- Moving base of a load port's docking stage: it takes a 9 kg pod 70 mm to the wall.
- Datum: clamp axis and underside; x across, y toward the wall.
- Below, four rail carriages at (±95, ±55), each with M3 threads 25 x 20 apart.
- Above, four posts at (±62, ±58) with 12 mm spigots, 3 long, and M6 threads. They fix where the pod's plate sits.
- A clamp drive hangs on the axis by a 28 mm spigot and three M4 screws on a 40 mm circle; its 22 mm cup rises through.
- A lug below, M5 threads at (±8, -40.4), brings 157 N from a cylinder 50 mm down.
- Stop screws at x = 0, 5 mm up, have tips 230 mm apart.
- A flag on the left side runs in sensors at x = -125.6.
- A sensor board on top, at (0, 56), takes cables from below.
- Three M4 standoffs below, at (±52, -44) and (-28, 20), carry cables and tubes; three M3 tie mounts on top, at (±62, 39.5) and (24, -27), hold sensor leads.
- 400 a year.

Everything on the moving stage takes its position from this plate, so its seats are bored, not just drilled. It is milled from both faces in 6061 and anodised.

The stops give the length: 230 - 70 = 160 mm. They meet the edge 5 mm up, which is the middle of a plate 10 mm thick. The width, 250 mm, puts the left edge where the flag needs it.

The cylinder pushes 55 mm below the stops: 157 N x 0.055 m = 8.6 N m. Over the 110 mm between carriages that is 78 N for each pair.

A 28 mm bore centres the clamp drive and lets its cup through. Reamed 12 mm seats, 3.5 deep, fix the posts sideways. The screws for carriages, clamp and lug are sunk from above.

Two windows of 36 x 64 mm flank the bore; the left one passes the cables up to the sensor board.

CAD program (CadQuery, mm):

```python
"""Saddle."""

import math
import cadquery as cq


def grid(us, vs):
    return [(u, v) for u in us for v in vs]


def pair(half, middle=0):
    return (middle - half, middle + half)


def around(centres, offsets):
    return [(u + du, v + dv) for u, v in centres for du, dv in offsets]


def ring(diameter, angles):
    return [(diameter / 2 * math.cos(math.radians(a)), diameter / 2 * math.sin(math.radians(a))) for a in angles]


PITCH = {2: 0.4, 3: 0.5, 4: 0.7, 5: 0.8, 6: 1, 8: 1.25, 10: 1.5}
CLEAR = {2: 2.4, 3: 3.4, 4: 4.5, 5: 5.5, 6: 6.6, 8: 9}
COUNTERBORE = {2: 4.5, 3: 6.5, 4: 8, 5: 10, 6: 11, 8: 15}
SINK = {3: 3.5, 4: 4.5, 5: 5.5, 6: 6.5}
WASHER = {3: (3.2, 7, 0.5), 4: (4.3, 9, 0.8), 5: (5.3, 10, 1), 6: (6.4, 12, 1.6), 8: (8.4, 16, 1.6)}  # ISO 7089
G18 = 9.73
LEAD_IN = 0.5
DOCK_STROKE = 70
POD_FACE = 166  # SEMI E62: the door's face before the wafers' axis
BULKHEAD_T = 15
FACE_Y = -BULKHEAD_T
STAGE_Y = FACE_Y - POD_FACE - DOCK_STROKE
MINI_15 = dict(w=15, h=10, waist=12.6, pitch=40, hole=3.5, head=6, sink=4.5, top=16, gap=4, wide=32, long=42.1, block=26.7, along=20, across=25, m=3, deep=4)
ROUND_16 = dict(bore=16, stroke=50, d=20, cap=12, dead=52, nose=16, nose_l=17, rod=6, neck=22, thread=16, port=5)
ROUND_20 = dict(bore=20, stroke=80, d=27, cap=16, dead=60, nose=22, nose_l=20, rod=8, neck=24, thread=20, port=G18)
THIN_NUT = {4: (7, 2.2), 6: (10, 3), 8: (13, 4), 12: (15, 3), 14: (17, 4), 16: (24, 8), 22: (27, 8)}  # across flats, height
LUG_T = 12
LUG_SEAT = {size["rod"]: size["neck"] + THIN_NUT[size["rod"]][1] + WASHER[size["rod"]][2] for size in (ROUND_16, ROUND_20)}  # from the cylinder's shoulder
FLAG_HOLES = pair(7)
SADDLE_X, SADDLE_Y, SADDLE_T = 125, 80, 10
DOCK_RAIL_X = 95
DOCK_CARRIAGES = grid(pair(DOCK_RAIL_X), pair(55))
SADDLE_SCREWS = around(DOCK_CARRIAGES, grid(pair(MINI_15["across"] / 2), pair(MINI_15["along"] / 2)))
DOCK_POSTS = grid(pair(62), pair(58))
SPIGOT_D, SPIGOT_L = 12, 3  # the saddle's posts are squared to the bulkhead once; their spigots bring the dock plate back to that place
DOCK_SHOULDER_Y = -81
DOCK_SPARE = (ROUND_20["stroke"] - DOCK_STROKE) / 2  # the stops end the travel, not the piston
LUG_Y, LUG_HOLES = DOCK_SHOULDER_Y + DOCK_SPARE + LUG_SEAT[ROUND_20["rod"]], pair(8)
LUG_SCREWS = grid(LUG_HOLES, [LUG_Y + LUG_T / 2])
HANGER_X, HANGER_Y = 52, -44  # two standoffs under the saddle take the stage's cables and tubes along
HANGERS = grid(pair(HANGER_X), [HANGER_Y])
LATCH_HEAD = (26, 11, 4)
CLAMP_PILOT = LATCH_HEAD[0] + 2  # as in the pod's plate, where the clamp's head has to pass; here the bore takes the drive's spigot
VANE_SCREWS = ring(40, (90, 210, 330))
HUB_HOLES = grid(pair(34), pair(14))
STAGE_HUB_AT = (0, 56)
STAGE_POST_AT = (-28, 20)
TIE_MOUNTS = around([(0, -STAGE_Y)], [
    *grid(pair(62), [-211.5]),  # leads of the two rear pod sensors
    (24, -278),  # leads of the two front pod sensors
])

# ways for the hub's cable and the clamp's leads
ways = (
    cq.Workplane("XY")
    .pushPoints(grid(pair(HANGER_X), [0]))
    .rect(36, 64)
    .extrude(SADDLE_T)
    .edges("|Z")
    .fillet(10)
)

# Blind tapped holes; the core hole runs three pitches deeper.
flag_taps = (
    cq.Workplane("YZ", origin=(-SADDLE_X, 0, 0))
    .pushPoints(grid(FLAG_HOLES, [SADDLE_T / 2]))
    .circle(3 / 2)
    .extrude(8)
    .pushPoints(grid(FLAG_HOLES, [SADDLE_T / 2]))
    .circle((3 - PITCH[3]) / 2)
    .extrude(8 + 3 * PITCH[3])
)

saddle = (
    cq.Workplane("XY")
    .rect(2 * SADDLE_X, 2 * SADDLE_Y)
    .extrude(SADDLE_T)
    .edges("|Z")
    .fillet(6)
    .cut(ways)
    .faces("<Z")
    .workplane(origin=(0, 0, 0))
    .cskHole(CLAMP_PILOT, CLAMP_PILOT + 2 * LEAD_IN, 90)
    .faces(">Z")
    .workplane(origin=(0, 0, 0))
    .pushPoints(SADDLE_SCREWS)
    .cboreHole(CLEAR[3], COUNTERBORE[3], SINK[3])
    .pushPoints(VANE_SCREWS)
    .cboreHole(CLEAR[4], COUNTERBORE[4], SINK[4])
    .pushPoints(LUG_SCREWS)
    .cboreHole(CLEAR[5], COUNTERBORE[5], SINK[5])
    .pushPoints(DOCK_POSTS)
    .hole(CLEAR[6])
    .pushPoints(DOCK_POSTS)
    .cskHole(SPIGOT_D, SPIGOT_D + 2 * LEAD_IN, 90, depth=SPIGOT_L + 0.5)
    .pushPoints([*HANGERS, STAGE_POST_AT])
    .hole(4)
    .pushPoints(around([STAGE_HUB_AT], HUB_HOLES) + TIE_MOUNTS)
    .hole(3)
    .cut(flag_taps)
)

result = saddle
```
